- Two of these carry a sliding basket inside the scrap box of a wafer saw. The basket catches silicon offcuts while water drains through it.
- Datum: the box's floor, the inner face of its front wall, and the basket's centreline.
- The basket's flat underside slides 45 mm above the floor. Pushed in, it reaches 355 mm back from the front wall. The basket's rim, 90 mm above its underside, runs under the top edge of the front opening with 0.5 mm to spare.
- The runners stand 55 mm to each side of the centreline. The nearest drain holes, 3 mm across, lie at 40 mm.
- The rear wall is 420 mm back. The box's only drain is in it, 35 mm to one side of the centreline, so water from outside the runners has to get past them.
- Load: a full basket, about 8 kg, shared by two.
- Always wet, with abrasive silicon sludge.
- Quantity: 240 a year.

A straight edge at the right height is all the basket needs, so each runner is a piece of 45 x 6 mm flat bar in 304 stainless, stood on edge and sawn to length. The bar must be cold-drawn, with its 45 mm to h11 (0 to -0.16 mm): hot-rolled bar may be 1 mm over, and the basket's rim has only 0.5 mm to spare under the opening's edge. It has no holes, because it is welded to the floor.

Strength doesn't set the section: 40 N on an edge of 6 x 360 mm is under 0.02 MPa. At 6 mm thick the bar stays 10.5 mm clear of the nearest drain holes, so it blocks none.

The length does matter. At 360 mm, starting 1.5 mm behind the front wall, the bar supports the closed basket right to its rear edge. It still ends 58.5 mm short of the rear wall, and water from outside the runners flows through that gap to the drain.

CAD program (OpenSCAD, mm):

```openscad
// Drawer runner. x = 0 is the middle of the bar's thickness, 55 mm from the basket's centreline.
// y = 0 is its front end, 1.5 mm behind the front wall's inner face; -y runs to the rear. z = 0 is the box's floor.

$fn = 96;

DRAWER_L = 360;
RUNNER = [6, 45];

translate([-RUNNER[0] / 2, -DRAWER_L, 0])
    cube([RUNNER[0], DRAWER_L, RUNNER[1]]);
```
